Between a field vehicle's footboard and its raised nose stands a short neck, through which the steered front wheel's forces reach the body. This part is the neck's rear skin and faces the driver's feet. Distances are forward from the line on the footboard where the neck begins, and up from the floor. The footboard's top is at 389 mm. It runs on for 78 mm and turns up into a 3 mm front skin, which slopes and then, from 650 mm up, stands upright 175 mm forward. The nose's floor has its top at 971 mm and begins at that front skin. Side walls stand 287 mm apart. The wheel's axis is 480 mm forward; at the floor it pushes 2.2 kN ahead at peak, and it lifts the nose with a net 1.9 kN. Twenty a year, in mud and rain.

A single front skin would bend like a sheet. A second one behind it makes a closed box with the side walls, and its depth sets the stress. I stand the upright part 70 mm behind the front skin's face, which still leaves room for feet.

At the nose's floor the moment is 2.2 x 0.97 + 1.9 x 0.34 = 2.8 kN m. Over 67.5 mm between skins that is about 41 kN in a section of 287 x 1.9 mm, or 75 MPa. On forward thrust it is compression, and so wide a flat sheet can ripple from some 33 MPa; at peak its welded edges carry the rest. That is the weak spot, to be tested.

The skin is one piece of 1.9 mm S355, laser-cut and bent three times. It rises 27 mm from the footboard, slopes forward as a toe board, stands upright, and ends in a flange level with the nose's floor. Diamond windows in the slope leave 110 mm of width, which sees about 140 MPa.

CAD program (FreeCAD, mm):

```python
"""Dash back.

x points to the vehicle's left from its middle, y to its rear, z up from the floor; the neck begins at y = -1440, so forward is -y.
"""

import math
import FreeCAD as App
import Part
from FreeCAD import Vector

INCH = 25.4
T2 = 1.9
T3 = 3.04
T6 = 6.35
WALL_X = 625
BODY_LOW = 310
WALL_OUT = WALL_X + T3
DASH_Y = -1615
DASH_Z = 650
NOSE_LOW = 965
NOSE_OUT = 915
NOSE_FLOOR = NOSE_LOW + T6
KEEL_H = 3 * INCH
FOOT_Z = BODY_LOW + KEEL_H
FOOT_TOP = FOOT_Z + T3
FOOT_END = -1440
NECK = 70
DIAMOND_W, DIAMOND_H, DIAMOND_WEB = 41, 72, 5


def outline(corners):
    """A closed outline through corners (a, b), or (a, b, radius) where they are rounded."""
    points = [Vector(WALL_OUT, c[0], c[1]) for c in corners]
    bends = []
    for c, before, p, after in zip(corners, [points[-1], *points], points, [*points[1:], points[0]]):
        if len(c) > 2:
            radius = c[2]
            u, v = (before - p).normalize(), (after - p).normalize()
            half = u.getAngle(v) / 2
            start, end = p + u * (radius / math.tan(half)), p + v * (radius / math.tan(half))
            middle = p + (u + v).normalize() * (radius / math.sin(half) - radius)
            bends.append((start, middle, end))
        else:
            bends.append((p,))
    edges = []
    for a, b in zip(bends, [*bends[1:], bends[0]]):
        if len(a) > 1:
            edges.append(Part.Arc(*a).toShape())
        edges.append(Part.LineSegment(a[-1], b[0]).toShape())
    return Part.Face(Part.Wire(edges))


def beside(path, gap):
    """The corners of a line that runs gap to the left of path, and the way each one turns."""
    ways = [(Vector(q[0], q[1], 0) - Vector(p[0], p[1], 0)).normalize() for p, q in zip(path, path[1:])]
    found = []
    for p, a, b in zip(path, [ways[0], *ways], [*ways, ways[-1]]):
        shift = Vector(-a.y - b.y, a.x + b.x, 0) * (gap / (1 + a.dot(b)))
        found.append((p[0] + shift.x, p[1] + shift.y, a.cross(b).z))
    return found


def strip(path, thickness):
    """The section of a bent sheet that lies left of path; a corner's third number is its radius on the path's side."""
    other = beside(path, thickness)
    far = [(a, b, p[2] - math.copysign(thickness, turn)) if len(p) > 2 else (a, b) for p, (a, b, turn) in zip(path, other)]
    return outline([*path, *far[::-1]])


def lattice(border, reach):
    """Diamond windows, cut reach each way, whose middles lie inside the convex, anticlockwise border."""
    a0, b0 = min(p[0] for p in border), min(p[1] for p in border)
    spots = [(a0 + (i + j % 2 / 2) * DIAMOND_W, b0 + j * DIAMOND_H / 2) for j in range(16) for i in range(16)]
    sides = list(zip(border, [*border[1:], border[0]]))
    inside = [s for s in spots if all((q[0] - p[0]) * (s[1] - p[1]) >= (q[1] - p[1]) * (s[0] - p[0]) for p, q in sides)]
    shrink = 1 - DIAMOND_WEB * math.hypot(1 / DIAMOND_W, 1 / DIAMOND_H)
    w, h = shrink * DIAMOND_W / 2, shrink * DIAMOND_H / 2
    windows = []
    for a, b in inside:
        corners = [(a + w, b), (a, b + h), (a - w, b), (a, b - h), (a + w, b)]
        diamond = Part.Face(Part.makePolygon([Vector(x, y, -reach) for x, y in corners]))
        windows.append(diamond.extrude(Vector(0, 0, 2 * reach)))
    return Part.makeCompound(windows)


def kick_lattice(low, high, reach):
    """The windows of a sloping panel in front of the feet, between two of its bends."""
    way = Vector(0, high[0] - low[0], high[1] - low[1])
    right, left, first, last = WALL_OUT + 62, NOSE_OUT - 55, 62, way.Length - 55
    slope = App.Rotation(Vector(1, 0, 0), math.degrees(math.atan2(way.z, way.y)))
    windows = lattice([(right, first), (left, first), (left, last), (right, last)], reach)
    return windows.transformed(App.Placement(Vector(0, low[0], low[1]), slope).toMatrix())


KICK_LOW, KICK_HIGH = (FOOT_END, FOOT_Z + 30), (DASH_Y + NECK, DASH_Z + 10)

r = 2 * T2
section = strip([(FOOT_END, FOOT_TOP), (*KICK_LOW, r), (*KICK_HIGH, r), (DASH_Y + NECK, NOSE_FLOOR, r), (DASH_Y + T3, NOSE_FLOOR)], T2)
part = section.extrude(Vector(NOSE_OUT - WALL_OUT, 0, 0))
part = part.cut(kick_lattice(KICK_LOW, KICK_HIGH, 2 * T2).Solids)

result = part
Part.show(result)
```
